A lifting fork is bent from 5 mm mild steel, 170 mm wide, and needs stiffening on each side of its middle, 20 pieces a year, so that 490 N acting 130 mm behind its upright doesn't make it sag; the drive can reach 2400 N there. From the corner of the upright's rear face and the tine's top face, where the inner bend has a radius of 6 mm, the upright is 206 mm high, a cross lip 56 mm high stands 100 mm back, and 14 mm bolt heads sit 20 mm from the middle at heights of 114 and 161 mm. The fork rises 100 mm past a fixed tray whose underside is 200 mm above the tine at its lowest, and which leaves only slots 11 mm wide, centred 38 mm from the middle and reaching 31 mm behind the upright.

The bare plate would survive the 490 N: 490 × 130 = 64 N m gives about 90 MPa. But over the 114 mm below the lower bolts it would turn by 0.02 rad and drop the load some 2.5 mm, and the drive's 2400 N would bend it for good: 312 N m gives about 440 MPa, and mild steel yields at 235 MPa. It needs depth, not thickness.

A flat rib of 5 mm S235, laser-cut and welded on edge, gives that. It runs from the lip round the heel and up to the upright's top, past all the bolts. Up there it is 28 mm deep, which leaves 3 mm in the tray's slot. With two ribs the section's stiffness rises about 44 times, the nominal stress falls to some 22 MPa, and the drive's peak gives about 110 MPa.

Along the tine the rib falls from 70 mm at the knee to 40 mm at the lip. The knee is rounded by 30 mm, and with the fork raised its curve begins 10 mm under the tray. The heel's corner is cut off by 10 mm to clear the fork's bend. Paint follows welding.

CAD program (build123d, mm):

```python
"""Fork rib. Carries the fork's moment round the heel and up past all four bolts.

The corner of the upright's rear face and the tine's top face lies at y = 215, z = 116; y runs to the rear, z up, and x = 0 is the rib's own middle."""

from build123d import *

FORK_TIP = 410
LIFT_LOW = 120
FORK_Y = 210
FORK_T = 5
FORK_ENTRY = 90
PAD_T = 4
TINE_Z = LIFT_LOW - PAD_T
LIP_Y = FORK_TIP - FORK_ENTRY
RIB_H = (70, 40)
RIB_BACK = 243
FORK_TOP = 322


def shape(plane, corners, r=0):
    """A sketch through corners (u, v) or (u, v, radius)."""
    with BuildSketch() as sketch:
        Polygon(*[c[:2] for c in corners], align=None)
        for c in corners:
            if radius := c[2] if len(c) > 2 else r:
                fillet(sketch.vertices().sort_by_distance((c[0], c[1], 0))[0], radius)
    face = sketch.sketch.face()
    return plane * (face if face.normal_at().Z > 0 else -face)


y0, y1 = FORK_Y + FORK_T, LIP_Y - FORK_T
outline = [(y0 + 10, TINE_Z), (y1, TINE_Z), (y1, TINE_Z + RIB_H[1]), (RIB_BACK, TINE_Z + RIB_H[0], 30), (RIB_BACK, FORK_TOP, 3), (y0, FORK_TOP), (y0, TINE_Z + 10)]
with BuildPart() as part:
    extrude(shape(Plane.YZ.offset(-FORK_T / 2), outline), FORK_T)

result = part.part
```
